When a breaker's trip plunger springs out, this piece passes its push to the trip bar, and later it pushes the plunger home. It turns up to 20° on the 7 mm bar; distances are from the bar's axis and along it from the piece's left end. The plunger, 4.2 mm along and 11 mm above the axis, pushes forward with up to 19 N; its tip rests 3.7 mm behind the axis and travels 4.1 mm. A 5 mm reset spring, 15.8 mm along and 10 mm above, pushes backward with 30 N from a seat 0.5 mm forward of the axis. Its other end rests on the reset finger, which turns on the same bar and bears on this piece from behind, 2.5 mm behind the axis, up to 12 mm above it and from 12.9 mm along. So the two hold the spring's force between them, and it drives this piece back only when the handle's lever pushes the finger back. The finger's hub is 10.6 mm across, and its web begins 18.6 mm along. The bar's paddle, whose top is 1.5 mm above the axis, must be pressed down forward of the axis, 6 to 10 mm out, within the first 3 mm. The piece slides on over fingers 3 mm thick that reach 8.4 mm out, and must insulate at 400 V. Yearly need: 60,000.

Plunger, spring and paddle act at three places along the bar, so one moulding links them. Glass-filled nylon, PA6-GF30 V0, insulates and is stiff enough for 30 N.

The hub is 7.2 mm long and 10.6 mm across, with a bore of about 7.3 mm. A 3.3 mm slot opens it on one side, so it slides over the fingers. The slot is set at 45° to the paddle, so the hub is turned after it has passed the fingers, and they no longer line up with the slot.

A rounded rib, 3 mm in diameter, meets the plunger and keeps a small contact as the lever swings. A wall runs 18.4 mm along the bar to reach the spring, and two lips hold the spring's end. A dog 2.8 mm wide presses on the paddle.

All of this runs along the bore, so the mould opens in that direction without slides.

The model, in OpenSCAD:

```openscad
// Reset lever, standing on its left end: z runs along the bar's axis from there,
// x points forward, and y points to what the brief calls above.
// "Upwards" and "downwards" below are along z.

$fn = 96;
eps = 0.01;

DRAFT = 0.5;
HEAD_H = 0.6;
SHEET_T = 1.5;
FRAME_X = 17;
TRIP_BAR_D = 7;
HUB_D = 10.6;
PADDLE_T = 3;
FINGER_R = 8.4;
HUB_SLOT = -45;
ROCKER_X = [-39.5, -FRAME_X - SHEET_T - HEAD_H - 0.3];
ROCKER_L = 7.2;
RESET_SEAT = [0.5, 10];
PUSH_RIB = [-2.2, 11.5];
PUSH_RIB_D = 3;

// How far a drafted wall leans in over a height h.
function lean(h) = h * tan(DRAFT);

module rect(x0, x1, y0, y1, r = 0) {
    offset(r) offset(delta = -r)
        translate([x0, y0]) square([x1 - x0, y1 - y0]);
}

// A disc that narrows upwards, as a mould needs it.
module drafted_disc(d, h) {
    cylinder(h = h, d1 = d, d2 = d - 2 * lean(h));
}

// A rectangle that narrows upwards; r rounds its corners.
module drafted_rect(x0, x1, y0, y1, h, r = 0) {
    w = x1 - x0;
    l = y1 - y0;
    if (r > 0)
        hull()
            for (x = [x0 + r, x1 - r], y = [y0 + r, y1 - r])
                translate([x, y, 0]) cylinder(h = h, r1 = r, r2 = r - lean(h));
    else
        translate([(x0 + x1) / 2, (y0 + y1) / 2, 0])
            linear_extrude(height = h, scale = [1 - 2 * lean(h) / w, 1 - 2 * lean(h) / l])
                square([w, l], center = true);
}

// The slot beside a bore through which the trip bar's fingers pass as it is pushed in.
module keyway(h, turn = 0) {
    rotate([0, 0, turn])
        drafted_rect(0, FINGER_R + 0.3, -PADDLE_T / 2 - 0.15, PADDLE_T / 2 + 0.15, h, 0.6);
}

// A wall from y to back, with two lips that seat the reset spring.
module spring_cup(y, back, h) {
    z = RESET_SEAT[1];
    g = lean(h);
    difference() {
        drafted_rect(back, y + 1.2, z - 4, z + 4, h, 0.4);
        // The seat widens upwards.
        translate([0, 0, h + eps]) mirror([0, 0, 1])
            drafted_rect(y - g, y + 2 + g, z - 2.7 - g, z + 2.7 + g, h + 2 * eps);
    }
}

module rocker() {
    difference() {
        union() {
            drafted_disc(HUB_D, ROCKER_L);
            translate(PUSH_RIB) drafted_disc(PUSH_RIB_D, ROCKER_L);
            drafted_rect(-2.4, 1, 4, 7, ROCKER_L);
            spring_cup(RESET_SEAT[0] + 0.1, -2.6, ROCKER_X[1] - ROCKER_X[0] - 1.7);
            linear_extrude(height = 2.8) rect(3, 10, PADDLE_T / 2, 4.3, 0.5);
        }
        // The bore and its keyway narrow downwards.
        translate([0, 0, ROCKER_L + eps]) mirror([0, 0, 1]) {
            drafted_disc(TRIP_BAR_D + 0.3, ROCKER_L + 2 * eps);
            keyway(ROCKER_L + 2 * eps, HUB_SLOT);
        }
    }
}

rocker();
```
